This pinion drives the output wheel of a small servo motor, so it carries the highest tooth force in the train.

Heights are from its lower end:
- It turns on a fixed, hardened pin of 2.01 mm, greased, with 330 N across the pin at peak.
- Room on the pin runs from −0.13 to 6.43 mm, with a 0.1 mm shim at each end.
- A separate wheel, 2.1 mm thick, sits at 0 to 2.1 mm and must turn with it, passing on 0.57 N·m at peak.
- Output wheel: 31 teeth, module 0.4, 20°, profile shift −0.45, axis 8.6 mm away, face from 2.3 to 6.2 mm. The reduction is 31:12.
- Peaks last up to a second; a quarter of the torque is continuous, at about 180 rpm.
- −20 to 60 °C.
- The shop grinds no bore under 3 mm.
- Yearly need: 3,000.

The mesh fixes 12 teeth at module 0.4, and a shift of +0.45 suits the wheel and thickens the roots. At peak they carry 0.569 / 0.0024 = 237 N, so the pinion is 16MnCr5, turned, hobbed and case hardened.

It is 6.3 mm long, which covers the output wheel's face with 0.1 mm over and leaves 0.03 mm at each end beside the shims. The long bore also spreads the pin load: 330 / (2 × 6) = 27.5 MPa.

The bore cannot be ground, so it is reamed to 2.04 mm before hardening. That gives 0.03 mm of play, enough to survive a little closing in the furnace and under the pressed wheel. The rim below the teeth is 1.06 mm.

For the first 2.1 mm the teeth are turned down from 5.95 to 5.45 mm. The wheel presses on these stubs up to the shoulder, so its torque passes through teeth. A countersink at the other end leads the pinion on to its pin.

The part in CadQuery (millimetres):

```python
"""Fourth pinion."""

import cadquery as cq
from math import acos, atan2, cos, hypot, pi, radians, sin, tan

cover_h = 3.8
middle_h = 12.9
lead_in, edge_break = 0.3, 0.15
head_h = 0.8
recess_h = 0.6
pressure_angle, dedendum, root_fillet, flank_points = 20, 1.25, 0.38, 5  # dedendum and fillet in modules
pinion_thinning = 0.01  # the pinions' tips are narrow, so the wheels give most of the backlash
fourth_pinion = (0.4, 12, 0.45, 5.95, pinion_thinning)
first_face, second_face, third_face, fourth_face, output_face = 0.6, 0.6, 0.9, 2.1, 3.9
pinion_overlap = 0.1
seat_step = 0.25
end_play = 0.03
wheel_gap = 0.2
press = 0.01
middle_pin_d = 2
pinion_play = 0.03  # in the pinions' reamed bores, which hardening and the pressed wheel close a little
shim_t = 0.1
deck_drop = 0.4
base_z = head_h - recess_h
lower_seam_z = base_z + cover_h
upper_seam_z = lower_seam_z + middle_h
deck_z = upper_seam_z - deck_drop
spacing = shim_t + end_play
first_gear_z = deck_z + spacing
second_gear_z = first_gear_z + first_face + wheel_gap
third_gear_z = second_gear_z + second_face + wheel_gap
fourth_gear_z = third_gear_z + third_face + wheel_gap
output_wheel_z = fourth_gear_z + fourth_face + wheel_gap
fourth_top_z = output_wheel_z + output_face + pinion_overlap
large_bore_d = middle_pin_d + press + pinion_play
fourth_arbor = (fourth_pinion, fourth_face, fourth_top_z - fourth_gear_z, large_bore_d)


def polar(r, angle):
    return r * cos(angle), r * sin(angle)


def toothed(flank, teeth, root_r):
    """The outline of all teeth, with a tooth on +X and round roots. A flank is (radius, half the tooth's angle) from foot to tip."""
    pitch = 2 * pi / teeth
    (foot_r, foot_half), (tip_r, tip_half) = flank[0], flank[-1]
    outline = cq.Workplane("XY").moveTo(*polar(foot_r, -foot_half))
    for k in range(teeth):
        middle = k * pitch
        outline = (
            outline.spline([polar(r, middle - half) for r, half in flank])
            .threePointArc(polar(tip_r, middle), polar(tip_r, middle + tip_half))
            .spline([polar(r, middle + half) for r, half in reversed(flank)])
            .threePointArc(polar(root_r, middle + pitch / 2), polar(foot_r, middle + pitch - foot_half))
        )
    return outline.close()


def root_d(toothing):
    module, teeth, shift, *_ = toothing
    return module * (teeth - 2 * (dedendum - shift))


def gear_outline(toothing):
    """Teeth as the hob leaves them: its rounded tip sweeps the root's fillet, which runs into the involute."""
    module, teeth, shift, tip_d, thinning = toothing
    alpha, pitch_r, round_r = radians(pressure_angle), module * teeth / 2, root_fillet * module
    half_tooth = (pi / 4 + shift * tan(alpha)) * module - thinning / 2
    depth = pitch_r - root_d(toothing) / 2 - round_r
    aside = half_tooth + depth * tan(alpha) + round_r / cos(alpha)
    flank = []
    for k in range(flank_points):
        lean = (pi / 2 - alpha) * k / (flank_points - 1)
        across, out = depth * tan(lean) + round_r * sin(lean), pitch_r - depth - round_r * cos(lean)
        flank.append((hypot(across, out), (aside + depth * tan(lean)) / pitch_r - atan2(across, out)))
    form_r = flank[-1][0]
    for k in range(1, flank_points + 1):
        r = form_r + (tip_d / 2 - form_r) * k / flank_points
        roll = acos(pitch_r * cos(alpha) / r)
        flank.append((r, half_tooth / pitch_r + tan(alpha) - alpha - tan(roll) + roll))
    return toothed(flank, teeth, root_d(toothing) / 2)


def turned(profile):
    """A solid round piece about Z, from its half section's (radius, height) upward."""
    return (
        cq.Workplane("XZ")
        .polyline([(0, profile[0][1]), *profile, (0, profile[-1][1])])
        .close()
        .revolve(360, (0, 0, 0), (0, 1, 0))
    )


def pinion_profile(pinion, seat_l, length):
    tip_r = pinion[3] / 2
    seat_r = tip_r - seat_step
    return [(seat_r - edge_break, 0), (seat_r, edge_break), (seat_r, seat_l), (tip_r, seat_l), (tip_r, length - edge_break), (tip_r - edge_break, length)]


def gear_pinion(pinion, seat_l, length, bore_d):
    """Origin: the end that takes the wheel. The other end goes first on to the pin and into mesh."""
    return (
        gear_outline(pinion)
        .extrude(length)
        .intersect(turned(pinion_profile(pinion, seat_l, length)))
        .faces(">Z")
        .workplane(origin=(0, 0, length))
        .cskHole(bore_d, bore_d + 2 * lead_in, 90)
    )


result = gear_pinion(*fourth_arbor)
```
